A linear axis needs a pulley that moves its AT5 belt, 20 mm wide, by 90 mm a turn. It sits on a 14 mm shaft with a 5 x 5 x 16 key that is centred on the belt and stands 2 mm proud. Along the shaft from the belt's mid-plane, a 17 mm shaft collar stops the pulley at 12, and a bearing's inner ring, 17.1 mm across, must bear on it at −13. Two flange rings of 23 mm bore, 31 mm outside and 1.5 mm thick guide the belt's edges and need seats on it from 10.5 to 12 on each side, inside a 34 mm chamber. Peak torque is 8.6 N m in both directions, so the key must not rattle. The yearly need is 400, for clean-room use.

Ninety millimetres a turn at 5 mm pitch is 18 teeth. I saw the blank from toothed 6061 bar and turn both ends, so no teeth have to be cut.

The toothed face is 21 mm wide, 1 mm more than the belt. At each end a spigot of 23.04 mm takes a flange ring with a light press, and its rim is staked over the ring. On one side a 17 mm hub runs 1 mm further, to −13. Only the bearing's inner ring touches it, and the flange stays clear of the outer ring.

The key carries 8.6 / 0.007 = 1,230 N on about 2 x 11 mm of flank, 56 MPa, which the aluminium takes. The keyway lies under a tooth groove, where 3.1 mm of wall remains. An M3 set screw goes through that wall and presses the key down into the shaft. It is 3 mm long, so it ends below the groove and the belt never touches it.

The screw does not take up the key's side play. Pressing with about 1,000 N, it holds by friction only some 1,000 x 0.15 x (0.007 + 0.009) = 2.4 N m, so at 8.6 N m a key that is loose between its flanks still knocks at each reversal. So the keyway is toleranced P9, 4.958 to 4.988 mm, and drawn at the middle, 4.973 mm. I ask the shaft's designer for the same width in the shaft's keyway, because a plain 5 mm there would leave the key loose. Keys come 4.970 to 5.000 mm wide, and the narrowest would still have 0.018 mm of play in the widest keyway. Each key is therefore picked to fit tight in both, and the pulley is pressed on over it.

CAD program (CadQuery, mm):

```python
"""Drive pulley. A set screw, sunk under a groove, presses the key down into the shaft."""

import math
import cadquery as cq

LEAD_IN, SMALL_LEAD_IN = 0.5, 0.3
PRESS = 0.04
LIP_W, LIP_H = 0.4, 0.3  # the rim that is staked over each flange
AT5 = {"pitch": 5, "land": 0.61, "tooth": (1.81, 1.25, 1.2)}
TOOTH_PLAY = 0.06
MAIN_TEETH = 18
MAIN_R = MAIN_TEETH * AT5["pitch"] / (2 * math.pi)
MAIN_FACE = 21
FLANGE_T = 1.5
MAIN_SPIGOT_D = 23
MAIN_HALF = MAIN_FACE / 2 + FLANGE_T
PULLEY_GAP = 1  # beside each flange
CHAMBER_Y = MAIN_HALF + PULLEY_GAP
PULLEY_SEAT_D = 14
COLLAR_D = 17
DRIVE_KEY = (5, 16, 3, 2.3, 0.3)
KEY_TIGHT = 0.027  # the keyway is this much narrower than the key: the middle of P9, 4.958 to 4.988


def pulley_section(form, teeth):
    """Corners of the drawn toothed bar, with a groove on +x."""
    r = teeth * form["pitch"] / (2 * math.pi)
    root, shoulder, low = [size + TOOTH_PLAY for size in form["tooth"]]
    outer = r - form["land"]
    points = []
    for k in range(teeth):
        s = k * form["pitch"]
        for ds, radius in [(-root, outer), (-shoulder, outer - low), (shoulder, outer - low), (root, outer)]:
            angle = (s + ds) / r
            points.append((radius * math.cos(angle), radius * math.sin(angle)))
    return points


def spigot(d, z0, z1):
    """Profile of a seat from its shoulder at z0 to its end at z1. A ring punch stakes its rim over the flange."""
    r, way = d / 2, math.copysign(1, z1 - z0)
    return [
        (r, z0),
        (r, z1),
        (r + LIP_W, z1),
        (r + LIP_W, z1 + way * LIP_H),
        (r - LIP_W, z1 + way * LIP_H),
        (r - 2 * LIP_W, z1 - 2 * way * LIP_H),
        (r - 4 * LIP_W, z1),
    ]


r, e = PULLEY_SEAT_D / 2, SMALL_LEAD_IN
spigot_d = MAIN_SPIGOT_D + PRESS
profile = [
    (r, e - CHAMBER_Y),
    (r + e, -CHAMBER_Y),
    (COLLAR_D / 2, -CHAMBER_Y),
    (COLLAR_D / 2, -MAIN_HALF),
    *spigot(spigot_d, -MAIN_FACE / 2, -MAIN_HALF)[::-1],
    *spigot(spigot_d, MAIN_FACE / 2, MAIN_HALF),
    (r + LEAD_IN, MAIN_HALF),
    (r, MAIN_HALF - LEAD_IN),
]
body = cq.Workplane("XZ").polyline(profile).close().revolve(360, (0, 0, 0), (0, 1, 0))

toothed_ring = (
    cq.Workplane("XY", origin=(0, 0, -MAIN_FACE / 2))
    .polyline(pulley_section(AT5, MAIN_TEETH))
    .close()
    .circle(spigot_d / 2 + LIP_W - 1)
    .extrude(MAIN_FACE)
)

keyway = cq.Workplane("XY").box(
    PULLEY_SEAT_D / 2 + DRIVE_KEY[3], DRIVE_KEY[0] - KEY_TIGHT, 200, centered=(False, True, True)
)
screw_hole = cq.Workplane("YZ").circle(3 / 2).extrude(MAIN_R)

result = body.union(toothed_ring).cut(keyway).cut(screw_hole)
```
